In a two-stage planetary gearhead this shaft gathers the torque of the last three planets, up to 11 N m at 175 rpm, and hands it to a coupling. Call the planets' front face zero. The planets turn on 5 mm dowel pins, 12.6 mm from the axis, inside a ring gear of 37.4 mm bore; the housing opens to 37 mm as far as 6.4 mm. Two 6901 bearings (bore 12, inner ring 15.8 across) fill 10.4 to 22.4 mm, behind a circlip of 20 mm bore. The coupling's keyed 12 mm bore covers 25.9 to 39.9 mm. The sun gear ends in a 5 mm journal that reaches 5 mm past zero and needs support in a bronze bush, 7 across and 7 long. We build 900 a year.

Planet carrier and shaft are one piece, which saves a joint that would have to carry the full 11 N m. It is turned from heat-treated 42CrMo4. Each pin pushes with 11 / (3 × 0.0126) = 291 N, and the 5 mm thick, 35 mm flange grips it in a 4.98 mm reamed press hole.

A 15 mm collar meets the bearing's inner ring without touching the circlip in the housing. The seat is ground to 12.01 mm, and a circlip groove beyond it locks the shaft in the bearings. From that groove the diameter drops to 11.98 mm, so bearings and coupling pass the end easily. The smallest section, 11.5 mm in the groove, sees 37 MPa of shear.

A 7 mm hole in the flange's face takes the bush for the sun's journal; it reaches 2 mm into the collar, which still has 4 mm of wall there. The end has a seat for a 12 mm key.

The model, in CadQuery:

```python
"""Output shaft. z = 0 is the flange's face, 0.2 mm beyond the planets' front face; z runs toward the coupling."""

import cadquery as cq

LEAD = 0.5  # lead-in chamfer
PIN_GRIP = 0.02  # a pressed pin or bush is this much wider than its hole
SHAFT_D = 12
KEY = 4
KEY_DEPTH = 2.5
SEAT_D, END_D = SHAFT_D + 0.01, SHAFT_D - 0.02  # ground to m5 under a bearing, and to f6 in a hub
SHORT_KEY = 12
KEY_BACK = 1.5
CLIP_GROOVE_D = 11.5
CLIP_GROOVE = 1.1
COUPLING_STATION = 179
COUPLING_HUB = 14
MOUNT_STATION = 170
NOSE_L = 11
RING_L = 28
NOSE_STATION = MOUNT_STATION - NOSE_L
RING_STATION = NOSE_STATION - RING_L
MODULE = 0.7
SUN_TEETH = 17
PLANET_TEETH = 19
PLANETS = 3
GEAR_W = 7
ORBIT = MODULE * (SUN_TEETH + PLANET_TEETH) / 2
REGISTER_L = 2
THRUST_T = 0.5
PILOT_L = 7
NOSE_LIP = 1.5
NOSE_BEARING = (12, 24, 6, 15.8)  # 6901
CARRIER_D, CARRIER_T, END_PLAY, PLANET_PIN = 35, 5, 0.2, 5
GEAR_BUSH_D = 7
OUTPUT_COLLAR_D = 15
STAGE_1 = RING_STATION + REGISTER_L + THRUST_T + END_PLAY
CARRIER_STATION = STAGE_1 + GEAR_W + END_PLAY
STAGE_2 = CARRIER_STATION + CARRIER_T + END_PLAY
OUTPUT_STATION = STAGE_2 + GEAR_W + END_PLAY
OUTPUT_L = COUPLING_STATION + COUPLING_HUB - OUTPUT_STATION
LIP_STATION = MOUNT_STATION + PILOT_L - NOSE_LIP
SEAT_STATION = LIP_STATION - 2 * NOSE_BEARING[2]


def key_seat(length, z):
    return (
        cq.Workplane("YZ", origin=(SHAFT_D / 2 - KEY_DEPTH, 0, z))
        .slot2D(length, KEY, 90)
        .extrude(KEY)
    )


OUTPUT_KEY = (SHORT_KEY, OUTPUT_L - KEY_BACK - SHORT_KEY / 2)
OUTPUT_SEAT = (SEAT_STATION - OUTPUT_STATION, LIP_STATION - OUTPUT_STATION)  # from the collar to the circlip's groove


def make_output_shaft():
    flange = cq.Workplane("XY")
    return (
        flange.circle(CARRIER_D / 2).extrude(CARRIER_T)
        .edges("%CIRCLE").chamfer(0.3)
        .faces(">Z").workplane().circle(OUTPUT_COLLAR_D / 2).extrude(OUTPUT_SEAT[0] - CARRIER_T)
        .faces(">Z").workplane().circle(SEAT_D / 2).extrude(OUTPUT_SEAT[1] - OUTPUT_SEAT[0])
        .faces(">Z").workplane().circle(CLIP_GROOVE_D / 2).extrude(CLIP_GROOVE)
        .faces(">Z").workplane().circle(END_D / 2).extrude(OUTPUT_L - OUTPUT_SEAT[1] - CLIP_GROOVE)
        .faces(">Z").edges().chamfer(LEAD)
        .cut(key_seat(*OUTPUT_KEY))
        .copyWorkplane(flange)
        .polarArray(ORBIT, 0, 360, PLANETS).circle((PLANET_PIN - PIN_GRIP) / 2).cutBlind(CARRIER_T)
        .copyWorkplane(flange)
        .circle(GEAR_BUSH_D / 2).cutBlind(GEAR_W)
    )


result = make_output_shaft()
```
